- Two of these hold a drone's slide-in battery, one each side. The user squeezes both to pull it out.
- Datum: x outward from the aircraft's centreline, y to the tail from the inner face of its tail wall; mm.
- That wall is 1.2 thick. Its opening runs from x 16 to 18.7 and is about 6 high; the latch hooks behind the outer edge.
- The battery's end cap has a socket for the root: x 16.65 to 19.65, y 11.9 to 14.5, 5.1 high.
- The cap's side window for the finger: y 1.5 to 10.2, about 7 high; the cap's flank is near x 22.
- A fixed inner wall of the cap stands at x 15.5.
- Hold: 1.2 N each in a bad landing. It must snap in by itself and survive daily use.
- One million a year.

A latch that snaps by itself needs a spring, and here the plastic is the spring: a leaf of polycarbonate, 1.0 mm thick and 5 high, moulded in one piece with its barb and finger key.

The barb stands out 0.8 mm, and catches about 0.7 mm of the tail wall. A slope in front of it bends the leaf as the battery slides in. To let go, the barb must move in 0.7 mm, 11.95 mm from the root. A finger bears on the middle of the key, 5.5 mm from the root, but the key's stem joins the leaf at 8.2 mm. So a squeeze F puts a moment of F × (5.5 − s) on the leaf at s mm from the root, as far as the stem; summed up, that moves the barb by 136 × F/EI and the stem by 93 × F/EI. With E = 2,400 MPa and I = 5 × 1.0³/12 = 0.417 mm⁴, the squeeze is 0.7 × 2,400 × 0.417/136, or 5 N, and the strain at the root 0.5 × 5.5 × 0.7/136, or 1.4%.

PC-ABS, which the cap is made of, bears about 1.5% in daily use. A leaf of 1.3 mm would miss that: it would be strained 0.65 × 5.5 × 0.7/136, or 1.8%, and take 11 N.

A hard squeeze could overbend it, so a heel on the inner side meets the cap's wall. At x 16.55 it would do so only after about 1 mm, with the leaf strained 0.5 × 5.5 × 1/93, or 3.0%. So the heel reaches 0.4 mm further in, to x 16.15. There it meets the wall after 0.65 mm, at 1.9%, and the barb still comes free, since that takes 0.48 mm at the stem.

That takes only 0.65 × 2,400 × 0.417/93, or 7 N, so users will squeeze as far as the heel every day, and 1.9% is too much for PC-ABS. Nor does the heel end all bending, as it lies 2.7 mm beyond the finger: of each further newton, 1.35 N·mm still reaches the root and adds 0.07%, which makes 2.8% at 20 N. So the latch is moulded in plain polycarbonate. That is about as stiff, can be bonded to the cap too, and bears about 2.4% in daily use and 4% once in a while. A 1.3 mm leaf would be too thick even for that: at the heel it would be strained 0.65 × 5.5 × 0.65/93, or 2.5%.

The root is a wider block that fills the cap's socket and is bonded there. If the two corners where the leaf meets it were sharp, daily bending would start a crack in them: each has a radius of 0.5 mm, which stays outside the socket. So have the two corners where the key's stem and the heel meet the leaf on the root's side, for a squeeze bends it half as hard there. The piece is the same above and below its middle, so turned over it serves the other side, and one mould makes both.

The part in FreeCAD (millimetres):

```python
"""Battery latch. A leaf whose root is bonded into a socket of the cap, with a key to press and a barb that hooks behind the frame's tail wall; z = 0 at its middle. x is the brief's; the tail wall's inner face, the brief's y = 0, is at y = 62.6 here."""

import FreeCAD as App
import Part
from FreeCAD import Vector

WALL = 1.05  # shells and covers
BOND = 0.05  # a line of glue
TAIL_Y = 64
PACK_END = 78
PACK_WALL = 0.9
LATCH_X = 18.6
LATCH_Z = (7.8, 12.8)
LATCH_T = 1.0  # the leaf, in polycarbonate
LATCH_COVE = 0.5  # the radius in the corners where it bends
BARB = 0.8
LATCH_FOOT, LATCH_STOP = (16.7, 19.6), 16.15  # the root that is keyed into the cap, and the heel that ends a squeeze
BARB_ROOM = 0.4
LATCH_KEY = (65.4, 72.6, 7.2, 14.2)  # the key's y0 and y1; the other two are heights for the cap's window, not used here


def block(x0, x1, y0, y1, z0, z1):
    return Part.makeBox(x1 - x0, y1 - y0, z1 - z0, Vector(x0, y0, z0))


PACK_REAR = PACK_END - PACK_WALL
LATCH_ROOT = PACK_REAR - 2.6
LATCH_END = PACK_REAR - BOND

y0, y1 = LATCH_KEY[:2]
x0, hook, half = LATCH_X - LATCH_T, TAIL_Y - WALL - BARB_ROOM, (LATCH_Z[1] - LATCH_Z[0]) / 2

points = [(x0, hook - 2.8), (LATCH_X - 0.3, hook - 2.8), (LATCH_X + BARB, hook - 0.5), (LATCH_X + BARB, hook), (LATCH_X, hook), (LATCH_X, LATCH_ROOT), (LATCH_FOOT[1], LATCH_ROOT),
          (LATCH_FOOT[1], LATCH_END), (LATCH_FOOT[0], LATCH_END), (LATCH_FOOT[0], LATCH_ROOT), (x0, LATCH_ROOT)]
profile = Part.makePolygon([Vector(x, y, -half) for x, y in points + points[:1]])
leaf = Part.Face(profile).extrude(Vector(0, 0, 2 * half))

stem = block(LATCH_STOP, 21.2, y0 + 0.1, y0 + 1.7, -half, half)

key = block(21.1, 22.5, y0, y1, -half - 0.4, half + 0.4)
key = key.makeFillet(1, [e for e in key.Edges if e.BoundBox.XLength > 1])

latch = leaf.multiFuse([stem, key]).removeSplitter()

# the leaf's corners at the root, and at the stem and the heel on the root's side
corners = [e for e in latch.Edges
           if e.BoundBox.ZLength > half
           and x0 - 0.1 < e.CenterOfMass.x < LATCH_X + 0.1
           and (abs(e.CenterOfMass.y - LATCH_ROOT) < 0.1 or abs(e.CenterOfMass.y - y0 - 1.7) < 0.1)]
latch = latch.makeFillet(LATCH_COVE, corners)

result = latch
Part.show(result)
```
